Inside the dry nose of an underwater vehicle, a camera and a small compass board need a common mount. Take the camera's axis as the origin, y up.

Four M3 standoffs come from behind, 32 mm from the axis on the diagonals. The camera, 34 mm square and 28 g, sits on the front with M2 threads on a 28 mm square. From its back a plug, 12 x 4.5 mm, points rearward at the centre, and its cable must reach the board behind. The compass board stands 10 mm ahead on two M3 standoffs at x = ±13, y = 22.5; nothing near it may be magnetic. The round nose leaves 97 mm of width here. The load is handling knocks only. 3,000 a year.

All the interfaces lie in one plane, so a flat plate does the job: 1.5 mm of 5052-H32, laser cut, tumbled and anodised. Aluminium leaves the compass alone, which plain steel wouldn't.

The plate is 54 mm square. Its corners are rounded at 4.4 mm, concentric with the standoff holes, which leaves an even 2.7 mm of metal round them and keeps the corners well inside the nose.

A 20 mm square window in the middle lets the camera's plug and cable through to the rear. It stays inside the camera's 28 mm screw square, so the camera is held on solid metal at all four corners.

Holes are 3.4 mm for the M3 parts and 2.4 for the M2 screws. That play takes up the scatter of the stacked standoffs, and the camera needs no exact centring behind its window.

The model, in FreeCAD:

```python
"""Camera plate."""

import math

import FreeCAD as App
import Part
from FreeCAD import Vector

QUARTERS = {(1, 1): 45, (-1, 1): 135, (1, -1): 315, (-1, -1): 225}
PLATE_T = 1.5
PLATE_R = 32
CAMERA_PITCH = 28
COMPASS_Y = 22.5
COMPASS_HOLES = (13, -13)


def polar(r, degrees):
    return r * math.cos(math.radians(degrees)), r * math.sin(math.radians(degrees))


def corners(r):
    return [polar(r, a) for a in QUARTERS.values()]


def rounded_plate(size, r):
    box = Part.makeBox(size, size, PLATE_T, Vector(-size / 2, -size / 2, 0))
    upright = [e for e in box.Edges if abs(e.CenterOfMass.z - PLATE_T / 2) < 1e-6]
    return box.makeFillet(r, upright)


def hole(r, x, y):
    return Part.makeCylinder(r, PLATE_T, Vector(x, y, 0))


plate = rounded_plate(54, 4.4)
cuts = [hole(1.7, x, y) for x, y in corners(PLATE_R) + [(x, COMPASS_Y) for x in COMPASS_HOLES]]
cuts += [hole(1.2, i * CAMERA_PITCH / 2, j * CAMERA_PITCH / 2) for i, j in QUARTERS]
cuts.append(rounded_plate(20, 3))

result = plate.cut(cuts)
Part.show(result)
```
